This piece closes the belly under a drone's sensor bay, and the drone lands on it. Datum in mm: x aft from the nose, y from the centre line, z up from the lowest point of the belly.

The opening is x 412.5 to 556 and y ±55. The outside carries on the belly, from z 0 in front to about 6 aft. Two frame sides, y 47 to 51 on each hand, end at z 22. Block magnets, 10 long and 4 wide, lie flush in their lower edges at x 432 and 535.

The sensor box fills x 414 to 534 and y ±45, down to z 20, and must never be touched. It looks straight down at x 474, y 0, through a clear 50 mm circle.

At touchdown allow 125 N upward, on grass or gravel. The user takes the piece off by hand, without tools. 6,000 a year.

The landing must go into the frame's sides and not into the sensor box. The rim therefore rises to z 22 and bears on both sides' edges. Less the magnets, that is 2 × 4 × 123 = 980 mm², so 125 N gives 0.13 MPa, which moulded bead foam of about 50 g/l should take. Foam also cushions the blow and is light enough for magnets to hold.

Inside, the piece is hollowed to z 18 across the full 94 mm between the sides, which leaves 2 mm under the box, and from x 413 to 541 on down to a flat bed at z 13.9, for a plate. About 13 mm of foam remains below it in the middle.

A floor of foam alone, even 14 mm thick, is too limp to keep the landing off the box. Beside the lens's hole 93 mm of its length is left, so I = 93 × 14³ / 12 = 21,300 mm⁴. With a modulus of about 10 MPa, 125 N spread evenly over the 94 mm span bends it by 5 × 125 × 94³ / (384 × 10 × 21,300) = 6 mm, and the box is only 2 to 5 mm away. So a 4 mm birch plywood plate, 127.8 x 93.8, grain across and with the same 50 mm hole, is glued to the bed and to the rim on both hands. Its top is at z 18, and even with all 125 N on its centre line it bends by only 125 × 94³ / (48 × 8,000 × 416) = 0.7 mm. Its edges pass the load to the rim over 2 × 113 × 4 = 900 mm² of glue, at 0.14 MPa in shear, and the foam under it helps. Its aft corners are cut off by 15 mm, as the belly curves up there: about 4 mm of foam stays under the plate, where square corners would leave 2.4. The plate adds 27 g, which brings the hatch with its magnets to about 40 g, or 0.4 N, still light for four magnets.

Four pockets, 10.1 x 4.1 and 4 deep, take magnets that face those in the frame. There is no catch to break or clog. The 50 mm hole for the lens will not do as a grip: its wall is straight, and the sensor box lies only about 19 mm above the belly there, so a finger that feels for a hold touches it. So the hatch has a pull tab of 15 mm webbing, 70 long and at most 1.4 thick, glued between the plywood plate and the foam and brought out through a slit at x 535, y 0, with 30 mm left free. It lies in a bed 1.5 deep, so that the plate stays flat. The edges have 0.3 mm of gap to the opening. The mould parts at the rim.

CAD program (CadQuery, mm):

```python
"""Payload hatch. The belly under the payload bay. It bears on the frame's sides, which take the landing, and four magnets hold it"""

import math
import cadquery as cq

DRAFT = 1.5
GLUE = 0.1
POD = [(0, 5, 75, 87, 2.2), (2, 16, 66, 100, 2.3), (7, 27, 57, 115, 2.4), (18, 40, 47, 131, 2.6), (40, 54, 33, 148, 2.8), (80, 66, 17, 161, 3), (140, 75, 6, 167, 3),
       (220, 82, 2, 169, 3), (310, 86, 0, 168, 3), (400, 86, 0, 164, 3), (510, 83, 2, 164, 3), (570, 75, 8, 155, 2.9), (640, 60, 20, 139, 2.7),
       (700, 44, 35, 122, 2.5), (740, 30, 48, 105, 2.2), (757, 21, 56, 96, 2), (763, 16, 60, 92, 2)]
POD_ROOM = [(16, 5, 76, 88, 2.2), (19, 17, 66, 102, 2.4), (27, 29, 57, 117, 2.6), (46, 42, 45, 135, 2.8), (84, 53, 30, 147, 3), (140, 61, 20, 153, 3), (220, 68, 16, 155, 3),
            (310, 72, 14, 154, 3), (400, 72, 14, 150, 3), (510, 69, 16, 150, 3), (570, 61, 22, 141, 2.9), (640, 46, 33, 124, 2.7), (690, 32, 46, 110, 2.5), (712, 24, 54, 101, 2.3)]
HATCH_GAP = 0.3
PLY = 4
FRAME_X, FRAME_Z, FRAME_HALF = (170, 560), (22, 118), 47
PAYLOAD_X = 474
PAYLOAD_WELL = (541, 18)  # end and floor of the hollow in the belly hatch, which clears the load by 2
PLATE_BED_Z, PLATE_CORNER = PAYLOAD_WELL[1] - PLY - GLUE, 15  # bed of the plywood plate in that floor, and what is cut off its aft corners
PULL_TAB = (535, 16, 1.5, 30)  # station of its slit; width, depth and length of its bed under the plate
PAYLOAD_HATCH_HALF, LENS_D, MAGNET, MAGNETS_X = 55, 50, (10, 4, 4), (432, 535)
BATTERY_X = 318
BATTERY = (180, 78, 92)
BATTERY_PLAY = 0.5
BATTERY_BAY = (BATTERY_X - BATTERY[0] / 2 - BATTERY_PLAY, BATTERY_X + BATTERY[0] / 2 + BATTERY_PLAY)
FORMERS_X = (BATTERY_BAY[0] - PLY, BATTERY_BAY[1], FRAME_X[1] - PLY)  # front faces of the front former, the battery stop and the rear former
PAYLOAD_BAY = (FORMERS_X[1] + PLY, FORMERS_X[2])


def block(x, y, z):
    """A box between the given ends."""
    return cq.Workplane("XY", origin=(x[0], y[0], z[0])).box(x[1] - x[0], y[1] - y[0], z[1] - z[0], centered=False)


def even(rows, count, step):
    """Rows at even steps, on curves that pass through the given ones and never overshoot them."""
    steps = [step(a, b) for a, b in zip(rows, rows[1:])]
    rates = [[(v - u) / h for u, v in zip(a, b)] for a, b, h in zip(rows, rows[1:], steps)]
    slopes = [rates[0], *([2 * p * q / (p + q) if p * q > 0 else 0 for p, q in zip(a, b)] for a, b in zip(rates, rates[1:])), rates[-1]]
    out = []
    for i in range(count):
        s, k = i * sum(steps) / (count - 1), 0
        while k < len(steps) - 1 and s > steps[k]:
            s, k = s - steps[k], k + 1
        t, h = s / steps[k], steps[k]
        out.append([(1 + 2 * t) * (1 - t) ** 2 * a + t * (1 - t) ** 2 * h * p + t * t * (3 - 2 * t) * b + t * t * (t - 1) * h * q
                    for a, b, p, q in zip(rows[k], rows[k + 1], slopes[k], slopes[k + 1])])
    return out


def arch(centre, across, rise, n):
    """Half a rounded section, from centre + across over centre + rise to centre - across; it leans in by the draft."""
    lean = math.tan(math.radians(DRAFT)) * rise.Length / across.Length
    turns = [k * math.pi / 400 for k in range(401)]
    highs = [math.sin(t) ** (2 / n) if 0 < k < 400 else 0 for k, t in enumerate(turns)]
    fine = [centre + across * ((1 - lean * r) * math.copysign(abs(math.cos(t)) ** (2 / n), math.cos(t))) + rise * r for t, r in zip(turns, highs)]
    run = [0]
    for a, b in zip(fine, fine[1:]):
        run.append(run[-1] + (b - a).Length)
    points = [fine[0]]
    for k in range(1, 12):
        s = run[-1] * k / 12
        i = sum(r <= s for r in run) - 1
        points.append(fine[i] + (fine[i + 1] - fine[i]) * ((s - run[i]) / (run[i + 1] - run[i])))
    points.append(fine[-1])
    tangents = [(rise * way - across * lean).normalized() * (run[-1] / 12) for way in (1, -1)]
    return cq.Edge.makeSpline(points, tangents=tangents, parameters=list(range(13)), scale=False)


def hull(rows, count):
    """A smooth body along x, parted on the centre plane."""
    wires = []
    for x, half, low, high, n in even(rows, count, lambda a, b: math.hypot(b[0] - a[0], max(abs(v - u) for u, v in zip(a[1:4], b[1:4])))):
        centre, across = cq.Vector(x, 0, (low + high) / 2), cq.Vector(0, 0, (high - low) / 2)
        wires.append(cq.Wire.assembleEdges([arch(centre, across, cq.Vector(0, y, 0), n) for y in (half, -half)]))
    return cq.Workplane(obj=cq.Solid.makeLoft(wires))


MAGNETS_AT = [(x, side * (FRAME_HALF + PLY / 2)) for side in (-1, 1) for x in MAGNETS_X]


def payload_well():
    return block((PAYLOAD_BAY[0], PAYLOAD_WELL[0]), (-FRAME_HALF, FRAME_HALF), (PAYLOAD_WELL[1], FRAME_Z[0] + 1))


def plate_bed():
    """For the glued plywood plate that keeps the landing off the load. Its aft corners are cut off, as the belly curves up there"""
    front, (back, top), side, corner = PAYLOAD_BAY[0], PAYLOAD_WELL, FRAME_HALF, PLATE_CORNER
    outline = [(front, -side), (back - corner, -side), (back, corner - side), (back, side - corner), (back - corner, side), (front, side)]
    return cq.Workplane("XY", origin=(0, 0, PLATE_BED_Z)).polyline(outline).close().extrude(top + 1 - PLATE_BED_Z)


def pull_tab_seat():
    """The webbing's bed under the plate, and the slit through which it comes out"""
    x, across, deep, along = PULL_TAB
    bed = block((x - along, x), (-across / 2, across / 2), (PLATE_BED_Z - deep, PLATE_BED_Z + 1))
    return bed.union(block((x - deep / 2, x + deep / 2), (-across / 2, across / 2), (-1, PLATE_BED_Z + 1)))


half, (long, wide, high) = PAYLOAD_HATCH_HALF - HATCH_GAP, MAGNET
lens = cq.Workplane("XY", origin=(PAYLOAD_X, 0, -1)).circle(LENS_D / 2).extrude(FRAME_Z[0] + 1)
magnets = cq.Workplane("XY", origin=(0, 0, FRAME_Z[0])).pushPoints(MAGNETS_AT).box(long + GLUE, wide + GLUE, 2 * high)

result = (
    hull(POD, 48)
    .intersect(block((PAYLOAD_BAY[0] + HATCH_GAP, PAYLOAD_BAY[1] - HATCH_GAP), (-half, half), (-1, FRAME_Z[0])))
    .cut(hull(POD_ROOM, 32))
    .cut(payload_well())
    .cut(plate_bed())
    .cut(pull_tab_seat())
    .cut(lens)
    .cut(magnets)
)
```
